This is the left panel of an engine hood on a small drilling carrier, seen from the driver's place behind it; 12 a year.

Datum: the front face of the hood's bow, on the machine's centre line, level with the bow's feet; x forward, y to the panel's side, z up. The panel is welded to the bow along its rear edge, which rises at y 230 to z 735 and then leans in to (0, 170, 812). In front it meets the nose panel on a line from (241, 128, 0) to (197, 147, 735), and from there back to the bow's upper point. All points are on the inside of the sheet. The bow is 16 mm square bar, centred on y 225 and z 812, with a 60 mm bend between.

The engine's cover comes nearest at (127, 165, 440). Leave at least 200 cm² open for its cooling air. A 16 mm bar is welded outside, below z 345. The hood is lifted off by hand.

The given corners lie in two planes: a tall side, and a small triangle that leans in above z 735. One sheet with one crease of about 36° makes both, and saves a weld along the most visible edge.

I use 2 mm DC01. It folds cleanly to a 3 mm inside radius, is thick enough to weld to the bow, and keeps the hood light. The outline is laser-cut, with its corners cut back at the ends of the crease so the bend can form freely. The panels meet edge to edge, and the open corners are filled by welding. The crease runs to 6 mm from the nose corner, which puts the triangle's front edge on its line; stopped at 22 mm, it would leave a gap of 7 mm to the nose panel. The triangle's rear edge is cut back only over its first 8 mm, since a straight cut from the end of the crease would stand up to 5 mm off the bow's front face. This edge still cuts across the bow's bend, up to 9 mm inside the bar and over some 60 mm. So a separate piece of the same sheet, about 80 x 15 mm, is cut to fit, laid on the bow's front face against the outside of the triangle, and welded to both.

The air opening tapers from 280 mm high near the bow to 32 mm near the nose, over 183 mm: about 280 cm². Its corners are rounded to 10 mm. It stays above the outside bar. The flat side passes the engine's cover by about 10 mm.

The part in FreeCAD (millimetres):

```python
"""Far (left) hood side. Its flat side lies on z = 0; x points up, y forward along the crease and z outward.

The origin is the rear end of the crease, at (0, 230, 734) from the brief's datum. The sizes below are the machine's:
x is 651 and heights are 220 more than in the brief, and the corners are those of the near (right) panel, mirrored by flipped().
"""

import math
import FreeCAD as App
import Part
from FreeCAD import Vector

Y = Vector(0, 1, 0)
Z = Vector(0, 0, 1)
FAR = 1

RAIL = 40
HOOP_X = 615
BOW = 16
BOW_Z = (220, 1032)
HOOD_X, HOOD_SHEET, HOOD_BEND = HOOP_X + RAIL / 2 + BOW, 2, 3
HOOD_REAR_Y, HOOD_CROWN_Y, HOOD_SHOULDER, HOOD_NOSE_X = 230, 170, Vector(848, -147, 955), 892
HOOD_WINDOW = [(22, 880), (22, 600), (205, 640), (205, 672)]  # along the side panel, and height

HOOD_REAR, HOOD_CROWN = Vector(HOOD_X, -HOOD_REAR_Y, HOOD_SHOULDER.z), Vector(HOOD_X, -HOOD_CROWN_Y, BOW_Z[1])
HOOD_HEEL = Vector(HOOD_X, -HOOD_REAR_Y, BOW_Z[0])
HOOD_TOE = HOOD_HEEL + (HOOD_SHOULDER - HOOD_REAR) * ((HOOD_NOSE_X - HOOD_X) / (HOOD_SHOULDER.x - HOOD_X))
HOOD_ALONG = (HOOD_SHOULDER - HOOD_REAR).normalize()


def flipped(point, side):
    """A point or direction of the near half, on this side."""
    return Vector(point.x, -side * point.y, point.z)


def there(points):
    return [flipped(p, FAR) for p in points]


def plate(points):
    """Sheet with these corners, its inner face on z = 0."""
    return Part.Face(Part.makePolygon(points + points[:1])).extrude(Z * HOOD_SHEET)


window = there([Vector(HOOD_REAR.x, HOOD_REAR.y, z) + HOOD_ALONG * s for s, z in HOOD_WINDOW])
base = there([HOOD_SHOULDER + (HOOD_TOE - HOOD_SHOULDER).normalize() * 8, HOOD_TOE, HOOD_HEEL, HOOD_REAR - Z * 8])
# The flap's rear edge crosses the bow's bend: a separate piece, cut to fit at welding, closes the gap.
flap = there([HOOD_CROWN, HOOD_REAR + (HOOD_CROWN - HOOD_REAR).normalize() * 8])

crease = there([HOOD_REAR, HOOD_SHOULDER])
line = (crease[1] - crease[0]).normalize()


def square(p):
    """From the crease to p, at right angles to the crease."""
    return (p - crease[0]) - line * (p - crease[0]).dot(line)


angle = math.degrees(Z.getAngle(square(flap[0])))
setback = HOOD_BEND * math.tan(math.radians(angle / 2))


def on_base(p):
    return Vector((p - crease[0]).dot(Z) + setback, (p - crease[0]).dot(line), 0)


def on_flap(p):
    return Vector(square(p).Length - setback, (p - crease[0]).dot(line), 0)


# The bend stops 6 short of both ends of the crease
first, last = 6, (crease[1] - crease[0]).Length - 6
hinge = Vector(0, 0, -HOOD_BEND)

side_panel = plate(
    [Vector(0, last, 0), Vector(-4, last, 0)]
    + [on_base(p) for p in base]
    + [Vector(-4, first, 0), Vector(0, first, 0)]
)
opening = plate([on_base(p) for p in window])
opening = opening.makeFillet(10, [e for e in opening.Edges if e.BoundBox.ZLength > HOOD_SHEET / 2])
side_panel = side_panel.cut(opening)

section = Part.Face(Part.makePolygon([
    Vector(0, first, 0),
    Vector(0, last, 0),
    Vector(0, last, HOOD_SHEET),
    Vector(0, first, HOOD_SHEET),
    Vector(0, first, 0),
]))
bend = section.revolve(hinge, Y, angle)

flange = plate(
    [Vector(0, first, 0), Vector(2, first, 0)]
    + [on_flap(p) for p in flap[::-1]]
    + [Vector(2, last, 0), Vector(0, last, 0)]
)
flange.rotate(hinge, Y, angle)

result = side_panel.multiFuse([bend, flange]).removeSplitter()
Part.show(result)
```
